- Connects two 18650 cells in parallel at one end of a battery pack and leads their current to a wire.
- Datum: midway between the cells, which stand 19 mm apart along y and are 18.4 mm in diameter.
- A positive end offers a flat contact 8 mm across, inside an insulating ring with a 10.5 mm hole.
- The wire, of 0.33 mm², is soldered on just beyond the cells, about 5 mm to one side. Nothing may pass y = 23.5 mm, where the housing begins.
- The pack has two such pairs, and the second is a mirror image of the first.
- Current: at most 3 A in all, half of it from each cell.
- Must take spot welds and solder. Dry housing.
- 160,000 a year.

Steel DC01 with nickel plating takes both spot welds and solder and costs less than solid nickel. A 0.2 mm sheet welds easily to a cell's thin can.

The strip is 7 mm wide, narrower than the 8 mm contact, so its full width is on metal at the weld. Between the cells its resistance is about 2 milliohms. Even the full 3 A would lose less than 0.02 W there.

A tail runs off to one side, past the edge of the cell, so the soldering iron stays away from the weld. It has a 1.8 mm hole, and the lead is soldered beside it. The narrowest metal round the hole is 2.9 mm in all, or 0.58 mm², which 3 A loads with about 5 A/mm².

Being flat and without a front or back, the strip can be turned over for the mirrored pair. One die, which pierces and blanks in a stroke, makes all four.

The part in CadQuery (millimetres):

```python
"""Cell strip."""

import cadquery as cq

CELL_Y = 9.5
LINK_W, LINK_T, LINK_TAIL = 7, 0.2, (-5, 21)  # the strips that join each pair of cells


def link_outline():
    """A cell strip, about the middle of its pair of cells: the wire is soldered to the tail."""
    half, (x, y) = LINK_W / 2, LINK_TAIL
    return [(-half, -CELL_Y - half), (half, -CELL_Y - half), (half, CELL_Y + 1.5), (x + 2, y + 2), (x - 2, y + 2), (x - 2, y - 2), (-half, CELL_Y + 2)]


LINK_HOLE, LINK_CORNER = 1.8, 0.5

result = (
    cq.Workplane("XY")
    .polyline(link_outline())
    .close()
    .extrude(LINK_T)
    .edges("|Z")
    .fillet(LINK_CORNER)
    .faces(">Z")
    .workplane(origin=(0, 0, 0))
    .pushPoints([LINK_TAIL])
    .hole(LINK_HOLE)
)
```
